The electrical parts of a 115 V pump motor need an enclosure on the motor's top pad. Datum: the pad's plane, 94 from the motor's flange plate, which rises above it; x away from the plate, y sideways.

- Pad: 76 × 72 centred at x −24, with M5 threads on 58 × 56. A terminal board, 42 × 28 at (−24, −7), and an earth boss at (−40, 16) stand up from it.
- Fan cowl: from x 57 on, 2 below the datum plane at the middle, falling away sideways.
- To hold: a snap-in C14 inlet, body 27.2 × 19.6; a snap-in switch, 30 × 11; a run capacitor 58 × 44 × 30 and a start capacitor 34 × 60 (35.6 high in its clip), each with one screw ear 11 above its base; a tie bridge 27 × 9 with screws 18 apart.

A separate domed cover closes the top, with 9 of room above the box's rim over the capacitors. Live parts at 15 A inside, warm motor below, so it must not feed a flame. 2,400 yearly.

It has to insulate, resist flame and hold five components without brackets, which a moulding does in one piece: PC-ABS of class V0, with walls and floor of 2.5.

The box is 176 × 112 and its rim stands 30 over the pad. On the floor of 2.5 the run capacitor reaches 32.5 and the start capacitor's clip 38.1, so both stand up into the cover's dome, which ends at 39; a flat cover would not close. A window of 48 × 44 in the floor lets terminal board and earth boss through, so all connections are made inside. The capacitors lie at the far end, where the floor overhangs the pad by 73. Skirts 10 deep along both long sides stiffen it there, and they pass the cowl where it has already fallen away.

Capacitors and tie bridge screw onto 8 mm bosses 11 high, the height of the capacitors' ears. Small ribs locate the bridge. Inlet and switch snap into cutouts of 27.4 × 19.8 and 30.2 × 11.2 in one wall, so a single slide forms both. Four corner posts take the cover's screws. Walls have 1.5° of draft, and the bosses have root radii of half a wall.

The part in build123d (millimetres):

```python
"""Box."""

from build123d import *

CLEAR = {3: 3.4, 4: 4.5, 5: 5.5, 6: 6.6, 8: 9}


def grid(da, db, a=0, b=0):
    return [(a + i * da / 2, b + j * db / 2) for i in (-1, 1) for j in (-1, 1)]


BOX_L = 176
BOX_W = 112
BOX_H = 30
BOX_SKIRT = 10
BOX_WALL = 2.5
LID_SCREWS = grid(166, 102)
BOX_SCREWS, BOX_WINDOW, SOCKET_X, SWITCH_X, PANEL_Z = grid(58, 56, -24), (-24, 0), -20, -61, 16
BOX_CUTOUTS = [(SOCKET_X, 27.4, 19.8), (SWITCH_X, 30.2, 11.2)]  # IEC 60320 C14 inlet and rocker switch
CAPACITORS, CAPACITOR_EARS, CAPACITOR_TAB = [(52, -24), (47, 22)], [(-35, 0), (0, 23)], 11
CAPACITOR_SCREWS = [(x + u, y + v) for (x, y), (u, v) in zip(CAPACITORS, CAPACITOR_EARS)]
TIE_MOUNT = (-72, -24)
MOUNT_SPAN = 18
MOUNT_W = 9
MOUNT_FLOOR = 2
MOUNT_HOLES = [(0, side * MOUNT_SPAN / 2) for side in (-1, 1)]
MOUNT_SCREWS = [(TIE_MOUNT[0] + u, TIE_MOUNT[1] + v) for u, v in MOUNT_HOLES]
ADD = Mode.ADD
CUT = Mode.SUBTRACT


def level(z):
    return Plane.XY.offset(z)


def flank(y):
    return Plane.XZ.offset(-y)


def rise(plane, sketch, length, taper=0, mode=ADD):
    """Extrudes a sketch from a plane, with its normal or against it; the draft narrows it."""
    solid = extrude(sketch, abs(length), dir=(0, 0, 1), taper=taper, mode=Mode.PRIVATE)
    add(plane * (solid if length > 0 else solid.mirror(Plane.XY)), mode=mode)


def bosses(plane, spots, d, length, taper=0, mode=ADD):
    with BuildSketch() as sketch:
        with Locations(*spots):
            Circle(d / 2)
    rise(plane, sketch.sketch, length, taper, mode)


def holes(plane, spots, d, depth, taper=0):
    bosses(plane, spots, d, depth, taper, CUT)


def block(plane, spots, w, h, r, length, taper=0, mode=ADD):
    with BuildSketch() as sketch:
        with Locations(*spots):
            if 2 * r == min(w, h):
                SlotOverall(max(w, h), 2 * r, rotation=90 * (h > w))
            else:
                RectangleRounded(w, h, r) if r else Rectangle(w, h)
    rise(plane, sketch.sketch, length, taper, mode)


with BuildPart() as between_skirts:
    block(level(-BOX_SKIRT), [(0, 0)], BOX_L + 10, BOX_W - 6.5, 0, BOX_SKIRT, 1.5)
    fillet(between_skirts.edges().filter_by(Axis.X).group_by(Axis.Z)[-1], BOX_WALL / 2)
with BuildPart() as part:
    block(level(BOX_H), [(0, 0)], BOX_L, BOX_W, 4, -BOX_H - BOX_SKIRT, 1.5)
    with BuildSketch(mode=Mode.PRIVATE) as room:
        RectangleRounded(BOX_L - 2 * BOX_WALL, BOX_W - 2 * BOX_WALL, 2)
        with Locations(*LID_SCREWS):
            Circle(4, mode=CUT)
    rise(level(BOX_H), room.sketch, BOX_WALL - BOX_H, 1.5, CUT)
    fillet(part.faces().filter_by(Plane.XY).sort_by(Axis.Z)[1].edges(), 1)
    add(between_skirts.part, mode=CUT)
    holes(level(BOX_H), LID_SCREWS, 3.4, BOX_WALL - BOX_H, 0.6)
    holes(level(0), BOX_SCREWS, CLEAR[5], BOX_WALL)
    block(level(0), [BOX_WINDOW], 48, 44, 4, BOX_WALL, mode=CUT)
    bosses(level(BOX_WALL), CAPACITOR_SCREWS + MOUNT_SCREWS, 8, CAPACITOR_TAB, 1.5)
    fillet(part.edges(Select.LAST).group_by(Axis.Z)[0], BOX_WALL / 2)
    for spots, size in ((MOUNT_SCREWS, (MOUNT_W + 5, 1.5)), ([TIE_MOUNT], (1.5, MOUNT_SPAN + MOUNT_W + 5))):  # ribs locate the tie bridge
        block(level(BOX_WALL), spots, *size, 0, CAPACITOR_TAB + MOUNT_FLOOR, 0.6)
    block(level(BOX_WALL + CAPACITOR_TAB + MOUNT_FLOOR), [TIE_MOUNT], MOUNT_W + 1.6, MOUNT_SPAN + MOUNT_W + 1.6, 0, -MOUNT_FLOOR, 15, CUT)
    holes(level(BOX_WALL + CAPACITOR_TAB), CAPACITOR_SCREWS + MOUNT_SCREWS, 3.3, -CAPACITOR_TAB, 0.6)
    for x, w, h in BOX_CUTOUTS:
        block(flank(BOX_W / 2), [(x, PANEL_Z)], w, h, 0, 5, mode=CUT)

result = part.part
```
